- Threaded anchor embedded in the cast-epoxy body of a breaker pole. Each pole has five: four in its foot and one in a lug at its back. With three poles, that makes 15,000 a year.
- Takes an M10 screw that reaches 16.5 mm in from the epoxy's face; the anchor's mouth is flush with that face.
- Worst pull: the lug's screw, 980 N straight out, when busbars drag both terminals forward, away from the lug.
- Room in the foot: 37 mm deep, and 10.9 mm from the screw's axis to the pole's bore. Some epoxy must remain on that side.
- Liquid resin surrounds it under pressure while the pole is cast, and must not get into the thread.
- Indoor air.

The anchor has to give epoxy a metal thread and not pull out. Free-cutting brass is quick to turn and tap from bar at 15,000 a year, and needs no coating against rust.

It is 16 mm across and 28 mm long. That leaves at least 2.2 mm of brass round the thread, and 10.9 − 8 = 2.9 mm of epoxy toward the pole's bore.

A waist 0.8 mm deep, between 8 and 13 mm from the mouth, keys it into the resin. If the bond failed, the waist's shoulder would carry the pull on π × (8² − 7.2²) = 38 mm², or 980 / 38 = 26 MPa on the epoxy. That wants a pull test.

Against turning, an anchor that was round all over would have only the bond, and if the bond failed it could turn with the screw. So this one has a straight knurl of 1 mm pitch, 16 mm across its crests, between 15 and 24 mm from the mouth. That leaves the waist's shoulder whole. Its 50 grooves are 0.4 mm deep and 0.8 mm wide, which leaves crests 0.2 mm wide: sharp ones could start cracks in the resin. Tightening an M10 screw of class 8.8 takes about 50 N m. If the bond failed and all of that reached the anchor, the epoxy in the grooves would carry 50,000 / (8 × 50 × 0.8 × 9) = 17 MPa in shear, and cast epoxy stands over 30 MPa.

The hole is 24 mm deep, so the screw's 16.5 mm never reaches the bottom. The 4 mm left at the end keeps resin out. The buried end is rounded by 3 mm, because a sharp edge would start cracks as the resin shrinks.

CAD program (OpenSCAD, mm):

```openscad
// Large insert.

$fn = 96;
eps = 0.01;

LARGE_INSERT = [10, 16, 28];  // d, outside, length

module insert_outside(outside, length) {
    r = outside / 2;
    rounding = 3;
    // the waist keys it into the resin
    rotate_extrude()
        polygon(concat(
            [[0, 0], [r, 0], [r, 8], [r - 0.8, 9], [r - 0.8, 12], [r, 13]],
            [for (i = [0 : 24])
                [r - rounding + rounding * cos(i * 90 / 24),
                 length - rounding + rounding * sin(i * 90 / 24)]],
            [[0, length]]
        ));
}

// a straight knurl keeps it from turning with the screw; its crests are blunt
module knurl_grooves(outside) {
    r = outside / 2;
    depth = 0.4;
    grooves = 50;  // 1 mm pitch
    translate([0, 0, 15])
        linear_extrude(height = 9)
            for (k = [0 : grooves - 1])
                rotate(k * 360 / grooves)
                    polygon([[r - depth, 0], [r + eps, -depth - eps], [r + eps, depth + eps]]);
}

module make_insert(d, outside, length) {
    difference() {
        insert_outside(outside, length);
        knurl_grooves(outside);
        translate([0, 0, -eps])
            cylinder(d = d, h = length - 4 + eps);
    }
}

make_insert(LARGE_INSERT[0], LARGE_INSERT[1], LARGE_INSERT[2]);
```
